Pleated filter medium in a photoresist capsule needs an inner support that lets filtrate through. The pleat pack is 76 mm long with a 26.2 mm bore, and slides over the support during assembly; when clogged, it presses inward with the capsule's full 0.39 MPa. Heights run from the lower end. At each end an HDPE end cap seals the first 2 mm all round with melted plastic, and its locating lip, 20 mm outside, reaches 3 mm into the support. A feed tube passes through on the same axis, 13.6 mm across at the bottom and 12 mm at the top, and filtrate rising round it needs at least 100 mm². Air must be able to leave close to the upper seal. The resist contains PGMEA and ethyl lactate. Yearly need: 30,000.

HDPE withstands the solvents and fuses with the end caps. Injection moulding with four side slides makes all the windows in one shot.

The tube is 26 mm outside, which leaves the pleats 0.1 mm a side, and its wall is 2.8 mm. Eight windows round and twelve rows give 96 openings, each up to 2.8 mm high, at a pitch of 6.09 mm. The rings between them are at least 3.3 mm high and carry the crushing load: 0.39 x 13 x 6.09/(2.8 x 3.3) = 3.3 MPa.

Both ends are closed rings, so melt cannot run through the windows. The top row starts about 1.1 mm from the seal and lets air out. The ends taper by 0.7 mm over 2 mm to lead the pleats on.

Two core pins form the bore and meet halfway, where the draft narrows it to 19.6 mm. About 170 mm² remains round the feed tube there.

CAD program (build123d, mm):

```python
"""Core."""

from functools import cache
from math import cos, radians, sin, tan
from build123d import *

DRAFT, DEEP_DRAFT = 1, 0.6
DEEP_SLOPE = tan(radians(DEEP_DRAFT))
LIP_H = 3
POT = 2
PACK_L = 76
CORE_R = 13
CORE_T = 2.8
CORE_WINDOWS = (24, 2, 3, 12)
WAIST = (PACK_L / 2 - POT) * DEEP_SLOPE


def polar(r, angle, z=0):
    return Vector(r * cos(radians(angle)), r * sin(radians(angle)), z)


def turned(*corners):
    """A solid of revolution from corners (r, z) or (r, z, fillet)."""
    with BuildPart() as body:
        with BuildSketch(Plane.XZ) as section:
            Polygon(*[c[:2] for c in corners], align=None)
            for r, z, radius in (c for c in corners if len(c) == 3):
                fillet(section.vertices().sort_by_distance((r, z))[0], radius)
        revolve(axis=Axis.Z)
    return body.part


@cache
def perforated_tube(r, wall, windows):
    """Both ends are closed rings, tapered to lead the pleats in. The windows open in four directions: the far side of each is radial, the near side drafted."""
    arc, columns, height, rows = windows
    bore, lead = r - wall, wall / 4
    inner, outer, step = bore - 2 * WAIST, r + 1, 90 / columns
    pitch = (PACK_L - 2 * LIP_H - height) / (rows - 1)
    levels = [LIP_H + height / 2 + n * pitch for n in range(rows)]
    end = [(bore, POT), (bore + lead, 0), (r - lead, 0), (r, POT)]
    with BuildPart() as row:
        with BuildSketch():
            for middle in (step * (n + 0.5) for n in range(columns // 2)):
                near, far = polar(inner, middle - arc / 2), middle + arc / 2
                Polygon(near, near + polar(2 * wall + 2, -2 * DRAFT), polar(outer, far), polar(inner, far), align=None)
            mirror(about=Plane.XZ)
        extrude(amount=height / 2, both=True)
        with BuildSketch(Plane.XZ), Locations((r, 0)):
            Trapezoid(height, r, 90 - DRAFT, rotation=90)
        extrude(amount=r, both=True, mode=Mode.INTERSECT)
    with BuildPart() as tube:
        add(turned(*end, *[(x, PACK_L - z) for x, z in reversed(end)], (bore - WAIST, PACK_L / 2)))
        with Locations(*[(0, 0, z) for z in levels]), PolarLocations(0, 4):
            add(row.part, mode=Mode.SUBTRACT)
    return tube.part


result = perforated_tube(CORE_R, CORE_T, CORE_WINDOWS)
```
